Body of a small air gripper, 2,000 a year, in mm. Datum: middle of the jaw-side face; x along jaw travel, y rearward, z to the robot plate at 30.

Inside: two jaws, necks 8.95, crossbars 14.2 x 6.45 from z 4.5, each loaded with up to 352 N at z −51.5. A wedge, z 0.25–11.65, has 3.45 x 18 ears and is pushed sideways with 533 N. Stem 6.47 with 1.5 O-ring; bush 11.05, z 14.5–17.5. Piston 21.7, z 16.5–26, 8 bar, its seal above z 17.5.

On z 26: cover 29.8 long, M3 at ±8.3/±11.1, pin 2 at 12.8/−7.8, gasket 0.5, air at ±12/6.9.

Robot: M4 or M3 at ±17.5/±11, dowels 3 at ±17.5/0; front M3 at ±17.5, z 20.8.

Front: two hoses, grease, label. Ends: M3 at y ±6.5, z 24.3; 8 mm switches at x ±27. Below: M2 at ±4.5/±9.

Guide, cylinder and mounting share one block, so their alignment comes from machining. I mill it from 7075-T6 bar: steel would be too heavy for a robot's wrist, and 2,000 a year don't pay for a die. A hard coat protects the slides, and the bore is honed after it. The fits have their sizes with the coat on: it is 0.025 mm thick and half of it grows out of each face, so slot, ways and bush seat are cut 0.025 mm wider.

- The T-slot is 9 wide at the neck and 14.5 x 6.5 at the crossbar, leaving the jaws 0.05 mm of guiding play.
- Upright ways, 3.5 wide and 21 across, take the ears. Their 1.5 mm corners begin at the ears' ends.
- The 22 mm bore steps down to an 11 mm bush seat, a 9 mm gland and a 6.7 mm stem hole, all within reach from the cover side.
- A window 1 mm high at the bore's floor lets in the left air, below the piston seal's track.
- The M4 threads' 3.3 mm cores run through, so M3 screws pass from below.
- Round end notches of 11 mm give the switches room.

The model, in FreeCAD:

```python
"""Housing."""

import FreeCAD as App
import Part
from FreeCAD import Vector
from math import radians, sqrt, tan

M2, M3, M4, M5 = 2, 3, 4, 5
PITCH = {M2: 0.4, M3: 0.5, M4: 0.7, M5: 0.8}
TAP_DRILL = {d: d - pitch for d, pitch in PITCH.items()}
MOUTH = 0.25  # chamfer of a hole's mouth
EDGE = 0.3  # broken edges and lead-ins
SEAL_LEAD, LEAD_ANGLE = 0.3, 15  # lead-in of the bore for the piston's seal
LEAD_LENGTH = SEAL_LEAD / tan(radians(LEAD_ANGLE))
LENGTH, DEPTH, HEIGHT = 50, 28, 30
BLOCK_LENGTH = 42
SHOULDER_Z = 15.5
NOSE_ANGLE = 30
NOSE_WIDTH = DEPTH - (LENGTH - BLOCK_LENGTH) * tan(radians(NOSE_ANGLE))
BEVEL = 3
RECESS_LENGTH, RECESS_DEPTH = 30, 4
DECK_Z = HEIGHT - RECESS_DEPTH
NOTCH_D, NOTCH_X = 11, 27  # room for a proximity switch over each jaw
NECK_WIDTH, ROOF_Z = 9, 11.9  # the gap over the jaws stays under the 1 mm of IP40
BAR_WIDTH, BAR_HEIGHT, BAR_Z = 14.5, 6.5, 4.5  # the crossbar carries the fingers' moment
WAY_WIDTH, WAY_SPAN, WAY_CORNER = 3.5, 21, 1.5  # upright ways in both walls take the wedge's side load
MOUNT_X, MOUNT_Y = 17.5, 11
MOUNT_THREAD = 6
HEAD_ROOM, HEAD_POCKET_DEPTH = 6, 9.5
DOWEL_D = 3
DOWEL_DEPTH, DOWEL_PILOT_D, DOWEL_PILOT_DEPTH = 5, 2.8, 5.6
CROSS_Z = 20.8  # a screw from the front goes in before the left hose's fitting
CROSS_D, CROSS_SINK = 3.2, 5.5
BRACKET_Y, BRACKET_Z = 6.5, 24.3
BRACKET_THREAD = 4.5
BORE_D, FLOOR_Z = 22, 16.5  # H8, honed; nothing opens into it where the piston seal enters or runs
STEM_HOLE_D = 6.7
GLAND_D, GLAND_Z, GLAND_DEPTH = 9, 12.7, 1.8  # for the stem seal; open until the bush closes it
BUSH_D = 11
BUSH_Z = GLAND_Z + GLAND_DEPTH
PORT_SPAN, PORT_Z = 25.5, 15.5  # M5 ports
PORT_X = PORT_SPAN / 2
PORT_THREAD = 5
RISER_X, RISER_Y = 12, 6.9  # air passages up to the cover
GALLERY_D, PASSAGE_D = 2.5, 2
GALLERY_DEPTH = DEPTH / 2 + RISER_Y + GALLERY_D / 2
RISER_DEPTH = DECK_Z - PORT_Z
WINDOW_D, WINDOW_HEIGHT, WINDOW_X = 10, 1, -8  # a crescent from the bore's floor into the left gallery, under the seal's track
PURGE_Z = 8.3  # M5 into the wedge room
PURGE_THREAD = 4
PURGE_DRILLED = PURGE_THREAD + 1.5 * PITCH[M5]  # it opens into the end of the front way
LABEL_LENGTH, LABEL_WIDTH, LABEL_Z = 20.3, 5.3, 19.5
LABEL_GAP = 0.2
LABEL_POCKET_DEPTH = 0.5
LABEL_RIM = 0.15
COVER_SCREW_X, COVER_SCREW_Y = 8.3, 11.1
COVER_THREAD = 7
PIN_D = 2
PIN_DEPTH = 4
PIN_AT = (12.8, -7.8)
PIN_PILOT_D = 1.8
PIN_PILOT_DEPTH = 5
GASKET_POCKET_DEPTH = 0.4
GASKET_GAP = 0.2
GASKET_D = 25.8
GASKET_EYE_D = 5.2
GASKET_Z, MOUTH_D = DECK_Z - GASKET_POCKET_DEPTH, BORE_D + 2 * SEAL_LEAD
PLATE_SCREW_X, PLATE_SCREW_Y = 4.5, 9  # blind, in the walls beside the T-slot
PLATE_THREAD = 4.5
UP, DOWN = Vector(0, 0, 1), Vector(0, 0, -1)
FRONT, BACK = Vector(0, -1, 0), Vector(0, 1, 0)


def pair(x, y):
    return [(-x, y), (x, y)]


def corners(x, y):
    return [(-x, -y), (x, -y), (x, y), (-x, y)]


def mirrored(half):
    """A closed outline from its half on +x."""
    return half + [(-x, y) for x, y in reversed(half)]


NOSE = [(BLOCK_LENGTH / 2, DEPTH / 2), (LENGTH / 2 - EDGE, NOSE_WIDTH / 2 + EDGE * tan(radians(NOSE_ANGLE))), (LENGTH / 2, NOSE_WIDTH / 2 - EDGE)]
GUIDE_OUTLINE = mirrored([(x, -y) for x, y in NOSE] + NOSE[::-1])
NOTCH_Y = sqrt((NOTCH_D / 2) ** 2 - (NOTCH_X - LENGTH / 2) ** 2)
SLOT_OUTLINE = mirrored([(NECK_WIDTH / 2, -1), (NECK_WIDTH / 2, BAR_Z - MOUTH),
                         (NECK_WIDTH / 2 + MOUTH, BAR_Z),  # the lips clear the jaws' ground roots
                         (BAR_WIDTH / 2, BAR_Z), (BAR_WIDTH / 2, BAR_Z + BAR_HEIGHT),
                         (NECK_WIDTH / 2, BAR_Z + BAR_HEIGHT), (NECK_WIDTH / 2, ROOF_Z)])


def cross_section(outline, x):
    """A closed wire through (y, z) points in the plane at x."""
    return Part.makePolygon([Vector(x, y, z) for y, z in outline + outline[:1]])


def bar(outline):
    """A prism along x, longer than the housing."""
    return Part.Face(cross_section(outline, -LENGTH)).extrude(Vector(2 * LENGTH, 0, 0))


def slot_mouth(gap, x):
    """The slot's end with its notch, so much larger all round."""
    neck, wide, notch = NECK_WIDTH / 2 + gap, BAR_WIDTH / 2 + gap, NOTCH_Y + gap
    low, high = BAR_Z - gap, BAR_Z + BAR_HEIGHT + gap
    return cross_section(mirrored([(neck, -1), (neck, low), (wide, low), (wide, high),
                                   (notch, high), (notch, SHOULDER_Z + 1)]), x)


def way_outline(gap, z):
    """A rounded rectangle, so much larger than the ways all round."""
    x, y, r = WAY_WIDTH / 2 + gap, WAY_SPAN / 2 + gap, WAY_CORNER + gap
    c = r * (1 - sqrt(0.5))
    return Part.Wire([
        Part.LineSegment(Vector(r - x, -y, z), Vector(x - r, -y, z)).toShape(),
        Part.Arc(Vector(x - r, -y, z), Vector(x - c, c - y, z), Vector(x, r - y, z)).toShape(),
        Part.LineSegment(Vector(x, r - y, z), Vector(x, y - r, z)).toShape(),
        Part.Arc(Vector(x, y - r, z), Vector(x - c, y - c, z), Vector(x - r, y, z)).toShape(),
        Part.LineSegment(Vector(x - r, y, z), Vector(r - x, y, z)).toShape(),
        Part.Arc(Vector(r - x, y, z), Vector(c - x, y - c, z), Vector(-x, y - r, z)).toShape(),
        Part.LineSegment(Vector(-x, y - r, z), Vector(-x, r - y, z)).toShape(),
        Part.Arc(Vector(-x, r - y, z), Vector(c - x, c - y, z), Vector(r - x, -y, z)).toShape(),
    ])


def slot(centers, width):
    """A face with round ends along x, centred on the origin."""
    c, r = centers / 2, width / 2
    return Part.Face(Part.Wire([
        Part.LineSegment(Vector(-c, -r, 0), Vector(c, -r, 0)).toShape(),
        Part.Arc(Vector(c, -r, 0), Vector(c + r, 0, 0), Vector(c, r, 0)).toShape(),
        Part.LineSegment(Vector(c, r, 0), Vector(-c, r, 0)).toShape(),
        Part.Arc(Vector(-c, r, 0), Vector(-c - r, 0, 0), Vector(-c, -r, 0)).toShape(),
    ]))


def turned(profile):
    """A solid of revolution about z from (radius, z) points."""
    wire = Part.makePolygon([Vector(r, 0, z) for r, z in profile + profile[:1]])
    return Part.Face(wire).revolve(Vector(0, 0, 0), UP, 360)


def stepped_hole(mouth, *steps):
    """What a countersink and drills (diameter, depth), widest first, take out below z = 0."""
    profile = [(0, 0), (steps[0][0] / 2 + mouth, 0)]
    top = mouth
    for d, depth in steps:
        profile += [(d / 2, -top), (d / 2, -depth)]
        top = depth
    return turned(profile + [(0, -top)])


def drilled_depth(d, thread):
    """A blind thread's hole goes two pitches further."""
    return thread + 2 * PITCH[d]


def tapped_hole(d, thread, drilled=None):
    """What drill, tap and countersink take out below z = 0."""
    return stepped_hole(MOUTH, (d, thread), (TAP_DRILL[d], drilled or drilled_depth(d, thread)))


def placed(hole, out, points):
    """Copies of a hole at the points, in faces that look along out."""
    turn = App.Rotation(UP, out)
    return [hole.transformed(App.Placement(Vector(*p), turn).toMatrix()) for p in points]


def gasket(gap):
    """A disc with an eye over each riser, so much larger all round."""
    disc = Part.makeCylinder(GASKET_D / 2 + gap, GASKET_POCKET_DEPTH, Vector(0, 0, GASKET_Z))
    eyes = [Part.makeCylinder(GASKET_EYE_D / 2 + gap, GASKET_POCKET_DEPTH, Vector(x, y, GASKET_Z))
            for x, y in pair(RISER_X, RISER_Y)]
    return disc.multiFuse(eyes).removeSplitter()


mount_hole, cover_hole = tapped_hole(M4, MOUNT_THREAD, HEIGHT), tapped_hole(M3, COVER_THREAD)
port, purge_hole = tapped_hole(M5, PORT_THREAD), tapped_hole(M5, PURGE_THREAD, PURGE_DRILLED)
bracket_hole, plate_hole = tapped_hole(M3, BRACKET_THREAD), tapped_hole(M2, PLATE_THREAD)

# Cylinder block with its two ledges
housing = Part.makeBox(BLOCK_LENGTH, DEPTH, HEIGHT, Vector(-BLOCK_LENGTH / 2, -DEPTH / 2, 0))
housing = housing.cut(Part.makeBox(RECESS_LENGTH, DEPTH, RECESS_DEPTH, Vector(-RECESS_LENGTH / 2, -DEPTH / 2, DECK_Z)))
housing = housing.removeSplitter()


def is_root(edge):
    return abs(edge.CenterOfMass.z - DECK_Z) < 0.01 and abs(edge.CenterOfMass.y) < 0.01


housing = housing.makeChamfer(EDGE, [e for e in housing.Edges if e.CenterOfMass.z > BEVEL and not is_root(e)])

# Guide section with its noses, bevels and sensor notches
guide = Part.Face(Part.makePolygon([Vector(x, y, 0) for x, y in GUIDE_OUTLINE + GUIDE_OUTLINE[:1]]))
guide = guide.extrude(Vector(0, 0, SHOULDER_Z))
brows = [e for e in guide.Edges
         if abs(e.CenterOfMass.z - SHOULDER_Z) < 0.01 and abs(abs(e.CenterOfMass.x) - LENGTH / 2) < 0.01]
guide = guide.makeChamfer(EDGE, brows)
housing = housing.fuse(guide).removeSplitter()
bevels = [bar([(y - BEVEL, 0), (y, -BEVEL), (y + BEVEL, 0), (y, BEVEL)]) for y in (-DEPTH / 2, DEPTH / 2)]
notches = [Part.makeCylinder(NOTCH_D / 2, SHOULDER_Z, Vector(x, y, BAR_Z)) for x, y in pair(NOTCH_X, 0)]
housing = housing.cut(bevels + notches).removeSplitter()

# T-slot
housing = housing.cut(bar(SLOT_OUTLINE)).removeSplitter()
mouth = Part.makeLoft([slot_mouth(MOUTH, LENGTH / 2), slot_mouth(-MOUTH, LENGTH / 2 - 2 * MOUTH)], True, True)
housing = housing.cut([mouth, mouth.mirror(Vector(0, 0, 0), Vector(1, 0, 0))]).removeSplitter()

# Ways for the wedge's ears, with their lead-in
housing = housing.cut(Part.Face(way_outline(0, 0)).extrude(Vector(0, 0, ROOF_Z))).removeSplitter()
housing = housing.cut(Part.makeLoft([way_outline(EDGE, 0), way_outline(-EDGE, 2 * EDGE)], True, True)).removeSplitter()

# Gasket pocket, cylinder bore with its lead-in, then in steps the bush's seat, the gland and the stem's hole
housing = housing.cut(gasket(GASKET_GAP))
bore = turned([
    (0, GASKET_Z), (MOUTH_D / 2, GASKET_Z), (BORE_D / 2, GASKET_Z - LEAD_LENGTH), (BORE_D / 2, FLOOR_Z),
    (BUSH_D / 2 + EDGE, FLOOR_Z), (BUSH_D / 2, FLOOR_Z - EDGE), (BUSH_D / 2, BUSH_Z),
    (GLAND_D / 2 + EDGE, BUSH_Z), (GLAND_D / 2, BUSH_Z - EDGE), (GLAND_D / 2, GLAND_Z),
    (STEM_HOLE_D / 2, GLAND_Z), (STEM_HOLE_D / 2, ROOF_Z + EDGE), (STEM_HOLE_D / 2 + EDGE, ROOF_Z), (0, ROOF_Z),
])
housing = housing.cut(bore).removeSplitter()

# Mounting threads, their head pockets on the jaw side, and the dowel holes
dowel_hole = stepped_hole(EDGE, (DOWEL_D, DOWEL_DEPTH), (DOWEL_PILOT_D, DOWEL_PILOT_DEPTH))
housing = housing.cut(placed(mount_hole, UP, [(x, y, HEIGHT) for x, y in corners(MOUNT_X, MOUNT_Y)])
                      + placed(dowel_hole, UP, [(x, y, HEIGHT) for x, y in pair(MOUNT_X, 0)]))
head_pocket = slot(DEPTH - 2 * MOUNT_Y, HEAD_ROOM).rotated(Vector(0, 0, 0), UP, 90).extrude(Vector(0, 0, HEAD_POCKET_DEPTH))
housing = housing.cut([head_pocket.translated(Vector(x, y, 0)) for x, y in corners(MOUNT_X, DEPTH / 2)]).removeSplitter()

# Front: cross holes, air ports with their galleries, purge port and label pocket
cross_sink = stepped_hole(EDGE, (HEAD_ROOM, CROSS_SINK))
cross_hole = stepped_hole(EDGE, (CROSS_D, DEPTH))
housing = housing.cut(placed(cross_sink, FRONT, [(x, -DEPTH / 2, z) for x, z in pair(MOUNT_X, CROSS_Z)]))
housing = housing.cut(placed(cross_hole, BACK, [(x, DEPTH / 2, z) for x, z in pair(MOUNT_X, CROSS_Z)]))
housing = housing.cut(placed(port, FRONT, [(x, -DEPTH / 2, z) for x, z in pair(PORT_X, PORT_Z)]))
housing = housing.cut([Part.makeCylinder(GALLERY_D / 2, GALLERY_DEPTH, Vector(x, -DEPTH / 2, z), BACK)
                       for x, z in pair(PORT_X, PORT_Z)])
housing = housing.cut(placed(purge_hole, FRONT, [(0, -DEPTH / 2, PURGE_Z)]))
label = slot(LABEL_LENGTH - LABEL_WIDTH, LABEL_WIDTH + 2 * LABEL_GAP).rotated(Vector(0, 0, 0), Vector(1, 0, 0), 90)
label = label.translated(Vector(0, -DEPTH / 2, LABEL_Z)).extrude(Vector(0, LABEL_POCKET_DEPTH, 0))
housing = housing.cut(label).removeSplitter()
rim = [e for e in housing.Edges
       if abs(e.CenterOfMass.y + DEPTH / 2) < 0.01
       and abs(e.CenterOfMass.x) < LABEL_LENGTH / 2 + LABEL_GAP
       and abs(e.CenterOfMass.z - LABEL_Z) < LABEL_WIDTH]
housing = housing.makeChamfer(LABEL_RIM, rim)

# Under the cover: its threads, the risers, the pin's hole, and the window into the lower chamber
pin_hole = stepped_hole(EDGE, (PIN_D, PIN_DEPTH), (PIN_PILOT_D, PIN_PILOT_DEPTH))
housing = housing.cut(placed(cover_hole, UP, [(x, y, DECK_Z) for x, y in corners(COVER_SCREW_X, COVER_SCREW_Y)])
                      + placed(pin_hole, UP, [(*PIN_AT, DECK_Z)]))
housing = housing.cut([Part.makeCylinder(PASSAGE_D / 2, RISER_DEPTH, Vector(x, y, DECK_Z), DOWN)
                       for x, y in pair(RISER_X, RISER_Y)])
housing = housing.cut(Part.makeCylinder(WINDOW_D / 2, WINDOW_HEIGHT, Vector(WINDOW_X, 0, FLOOR_Z)))

# Threads for the sensor brackets and the guard plate
for side in (-1, 1):
    housing = housing.cut(placed(bracket_hole, Vector(side, 0, 0),
                                 [(side * BLOCK_LENGTH / 2, y, z) for y, z in pair(BRACKET_Y, BRACKET_Z)]))
housing = housing.cut(placed(plate_hole, DOWN, [(x, y, 0) for x, y in corners(PLATE_SCREW_X, PLATE_SCREW_Y)]))

result = housing.removeSplitter()
Part.show(result)
```
